In a tool chest's drawer lock, this part steadies the foot of a sliding bar when somebody pulls at a locked drawer, which brings 190 N forward onto it. Measured from the case floor and the back wall, the bar ends in a tongue 2.5 mm thick, from 5.4 to 12.4 mm ahead of the wall, whose tip stands 3 mm above the floor when locked, rises 9 mm to unlock and can be pressed 1.5 mm lower; the bar widens to a shoulder 17.5 mm above the floor in the locked position. A spring leaf under the lowest drawer dips to 19 mm above the floor, and 20,000 guides a year are needed for damp vans.

The guiding edge has to stay round the tongue at both ends of its travel. A bridge 16 mm high does this. Its plate is 1.2 mm thick, so the raised tip, 12 mm up, is still 2.8 mm below the plate's underside. Pressed fully down, the bar's shoulder lands on top. The drawer's leaf passes 3 mm above.

The slot is 3.3 x 7.8 mm, 0.4 mm clear all round before coating. The pull bears on its front edge: 190 N / (2.5 x 1.2 mm) = 63 MPa, easy for DC01.

That force acts 16 mm above the floor, so the bridge is 40 mm long from front to back to resist tipping, with 10 mm feet along both sides for spot welds. A progressive die folds the feet first and then the walls. Powder coat follows welding.

The model, in CadQuery:

```python
"""Lower guide.

z = 0 is the case floor. y = 0 is the middle of the guide's length, 21.4 mm
ahead of the back wall's inner face, and +y points to that wall. BACK and the
other places along y above the hat count from the middle of the case; BACK is
the outer face of the wall, which is 0.6 mm thick.
"""

import cadquery as cq

DEPTH = 222
BACK = DEPTH / 2
PAN_D = 190
SHUT_Y = 2 - BACK
BRIDGE = 3.5
LOCK_PLAY = 1.5
NOSE = 9
TENON = 7
NOSE_Y = SHUT_Y + PAN_D + LOCK_PLAY
BAR_T = 2.5
BAR_Y = NOSE_Y + NOSE + BRIDGE + 2 * LOCK_PLAY
GUIDE_T, GUIDE_H, GUIDE_L, GUIDE_PLAY = 1.2, 16, 40, 0.4
GUIDE_Y = BACK - 2 - GUIDE_L / 2


def hat(width, height, length, t):
    """A bridge on two weld feet."""
    foot = width / 2 + t  # where the flat of the foot begins
    half = (
        cq.Workplane("XZ")
        .moveTo(0, height)
        .lineTo(width / 2 - 2 * t, height)
        .tangentArcPoint((2 * t, -2 * t))
        .lineTo(width / 2, 2 * t)
        .tangentArcPoint((t, -t))
        .lineTo(foot + 10, t)
        .lineTo(foot + 10, 0)
        .lineTo(foot, 0)
        .tangentArcPoint((-2 * t, 2 * t))
        .lineTo(width / 2 - t, height - 2 * t)
        .tangentArcPoint((-t, t))
        .lineTo(0, height - t)
        .close()
        .extrude(length / 2, both=True)
        .edges("|Z and >X")
        .fillet(2)
    )
    return half.mirror("YZ", union=True)


guide = hat(16, GUIDE_H, GUIDE_L, GUIDE_T).cut(
    cq.Workplane("XY")
    .box(BAR_T + 2 * GUIDE_PLAY, TENON + 2 * GUIDE_PLAY, 2 * GUIDE_T)
    .translate((0, BAR_Y + TENON / 2 - GUIDE_Y, GUIDE_H))
)

result = guide
```
